A spinning lidar stands on a robot's shelf and must see the floor over the shelf's sides. It needs a base between itself and the shelf. The robot is built twice a year.

1. Lidar: 103 mm across, flat underneath, 0.83 kg, with a central 1/4-20 thread 8 mm deep. Its beams leave 38 mm above its underside.
2. Shelf: 3 mm sheet with a 6.6 mm hole on the lidar's axis. It ends 195 mm to either side of that axis and 52.7 mm ahead of it.
3. View: at least 13° below level over those side edges.
4. One screw from below holds everything.
5. The base must not rock or mark the lidar.

The view sets the height. To see 13° down past an edge 195 mm away, the beams must leave 45 mm above the shelf, so the base needs at least 7 mm. At 12 mm the beams start 50 mm up and clear the edge at 14.4°.

That height also suits a stock screw 22.2 mm long (7/8 inch). It passes 3 mm of shelf and 12 mm of base, and enters the lidar by 7 of its 8 mm.

The base is a solid disc turned from 6061-T6 bar and anodised. It is 114 mm across at the shelf, wider than the lidar, and so spreads the clamping over the thin sheet. At the front its rim overhangs the shelf by 4.3 mm. That does no harm, as the lidar, 51.5 mm in radius, still stands wholly over the sheet. A cone narrows it to 104 mm at the top, where it supports the lidar's whole underside. The only hole is the 6.6 mm one in the middle.

The model, in CadQuery:

```python
"""Lidar pedestal."""

import cadquery as cq

LEAD_IN = 0.5
LIDAR_D = 103
PEDESTAL_H = 12

pedestal = (
    cq.Workplane("XZ")
    .polyline([
        (6.6 / 2, 0),
        ((LIDAR_D + 11) / 2 - LEAD_IN, 0),
        ((LIDAR_D + 11) / 2, LEAD_IN),
        ((LIDAR_D + 11) / 2, PEDESTAL_H - 7),
        ((LIDAR_D + 1) / 2, PEDESTAL_H),
        (6.6 / 2, PEDESTAL_H),
    ])
    .close()
    .revolve(360, (0, 0, 0), (0, 1, 0))
)

result = pedestal
```
